Riders boarding our one-person vehicle will step on its side sill, a 3 mm plastic skin that can't carry them. Design the support under it. Four go on each side, 160 a year.

It stands between two steel outriggers whose facing surfaces are 221.6 mm apart. Their metal covers at least 202 to 214 mm above the floor, and nowhere rises above 222 mm. Measured from the front one's face, the skin's inner surface follows a hollow arc of 203 mm radius, centred 113 mm behind and 443 mm above the floor. Ahead, a tangent straight joins it to a round of 105 mm radius, centred 38 mm ahead and 163 mm high. Behind, it rises straight at 7.4°. These heights hold over the innermost support. The others stand 16, 43 and 70 mm farther out, where the skin lies 0.4, 1.8 and 3.2 mm lower.

Support is needed from 52 mm ahead of the front face to 60 mm behind the rear one. A foot of 1,000 N always bears on at least two supports. The skin must not rattle on the steel.

Each support takes 500 N, and the worst place is the rear end, 60 mm beyond its outrigger: 500 × 0.060 = 30 N m. A flat profile standing on edge uses its metal best. 3.04 mm S235, 22 mm deep, has 245 mm³ and sees about 123 MPa against 235. In the middle of the span it is 113 MPa.

The shape is a plain laser-cut outline, so following the skin's curve costs nothing. The upper edge keeps 0.8 mm from the plastic. In normal running they don't touch, and under a foot the skin settles on the steel after a small give.

Two legs, 20 mm wide, reach down to 200 mm above the floor on the innermost rib. The other three are the same part, welded on 0.4, 1.8 and 3.2 mm lower, as the skin is there; at one height the outermost would press 2.4 mm into the plastic. Their outer edges lie on the outriggers' facing surfaces, where they are welded. Between and beyond the legs the rib stays clear above the outriggers. It is 334 mm long and needs no bend.

CAD program (FreeCAD, mm):

```python
"""Sill rib. Seen from the left: it follows the sill's underside, takes a foot there, and stands on two legs between the two outriggers.
x runs to the rear, with the front outrigger's face at x = -378; y is the innermost rib's height above the floor."""

import math
import FreeCAD as App
import Part
from FreeCAD import Vector

SHEET = 3.04
HEAVY = 6.35
WALL = 3
FRONT_POD, REAR_POD = (-416, 163, 108), (390, 240, 188)
SILL_Z = 163
FAIRING = [FRONT_POD, (-228, SILL_Z - 90, -90), (135, SILL_Z - 70, -70), REAR_POD, (55, 394, -110), (-265, 443, -200)]
FLOOR_Z = 220
SILL_SCREWS = (-177, 82)
PEG_Y = -405
OUTRIGGER_TAB = (27, 20)
SILL_RIB_Y = (-430, -96)
SILL_RIB_DEPTH, SILL_RIB_LEG, SILL_RIB_FOOT, SILL_RIB_GAP = 22, 20, 200, 0.8


def grown(circles, by):
    return [(u, v, r + by) for u, v, r in circles]


def tangents(circles):
    """For each circle of an anticlockwise chain: where the outline arrives, the middle of its arc, and where it leaves."""
    ways = [math.atan2(b[1] - a[1], b[0] - a[0]) - math.asin((b[2] - a[2]) / math.dist(a[:2], b[:2])) for a, b in zip(circles, circles[1:] + circles[:1])]
    arcs = []
    for (u, v, r), come, go in zip(circles, ways[-1:] + ways, ways):
        turn = math.copysign(math.copysign(1, r) * (go - come) % math.tau, r)
        arcs.append([Vector(u + r * math.sin(come + turn * t), v - r * math.cos(come + turn * t), 0) for t in (0, 0.5, 1)])
    return arcs


def chain(circles):
    """The face inside a chain of circles."""
    arcs, edges = tangents(circles), []
    for arc, following in zip(arcs, arcs[1:] + arcs[:1]):
        edges += [Part.Arc(*arc).toShape(), Part.LineSegment(arc[2], following[0]).toShape()]
    return Part.Face(Part.Wire(edges))


def under(depth):
    return chain(grown(FAIRING, -WALL - SILL_RIB_GAP - depth)).extrude(Vector(0, 0, SHEET))


front, rear = PEG_Y + OUTRIGGER_TAB[0], SILL_SCREWS[0] + OUTRIGGER_TAB[0] - HEAVY
rib = Part.makeBox(SILL_RIB_Y[1] - SILL_RIB_Y[0], FRONT_POD[2], SHEET, Vector(SILL_RIB_Y[0], FLOOR_Z - SILL_RIB_DEPTH / 2, 0))
rib = rib.cut(under(SILL_RIB_DEPTH))
legs = [Part.makeBox(SILL_RIB_LEG, FRONT_POD[2], SHEET, Vector(x, SILL_RIB_FOOT, 0)) for x in (front, rear - SILL_RIB_LEG)]
rib = rib.multiFuse(legs).removeSplitter()
rib = rib.common(under(0)).removeSplitter()

result = rib
Part.show(result)
```
